Each navy shoulder of a waiter figure gets a slim white accent band. It arches over the shoulder from one side of the arm to the other.

The shoulder is a ball of 138 mm diameter; its centre is the datum. A round arm sleeve leaves the ball with a radius of 44 mm about its own axis. The band follows a circle on the ball whose plane lies 45 mm from the centre. The line from the centre square to that plane makes 55 degrees with the sleeve's axis. The band must end neatly against the sleeve on both sides.

It carries nothing but gets brushed by sleeves and cleaning cloths, so it may stand at most 3 mm proud. 300 a year, left and right together.

A flat strip won't lie on a ball, and the ends have to meet a round sleeve at a slant. Nylon powder printing gives both shapes directly, without a tool for 300 small pieces a year. The material is PA12, painted white.

The band is 9 mm wide, measured square to the circle's plane. Its inner face is part of a sphere of 69.1 mm radius, which leaves 0.1 mm for adhesive on the 69 mm ball. Its outer face has a radius of 71.5 mm, so the band is 2.4 mm thick and stands only 2.5 mm proud.

A cylinder of 44.2 mm radius about the sleeve's axis trims the ends. They follow the sleeve with a 0.2 mm gap. About 260 degrees of the circle remain. The hoop still goes on without springing open, because the ball only widens in the direction it is pushed.

The model, in OpenSCAD:

```openscad
// Shoulder hoop. It arches over the shoulder from one side of the sleeve to the other; about its own axis.

$fn = 360;

GLUE = 0.1;
BALL_R = 69;
SLEEVE_R = 44;  // where the upper arm meets the shoulder
HOOP_TILT = 55;
HOOP_AT = 45;
HOOP_W = 9;
HOOP_T = 2.5;

module hoop_profile() {
    intersection() {
        difference() {
            circle(r = BALL_R + HOOP_T);
            circle(r = BALL_R + GLUE);
        }
        translate([0, -HOOP_AT - HOOP_W / 2])
            square([BALL_R + HOOP_T, HOOP_W]);
    }
}

module hoop() {
    difference() {
        rotate_extrude() hoop_profile();
        rotate([HOOP_TILT, 0, 0])
            translate([0, 0, -2 * BALL_R])
                cylinder(r = SLEEVE_R + 0.2, h = 2 * BALL_R);
    }
}

hoop();
```
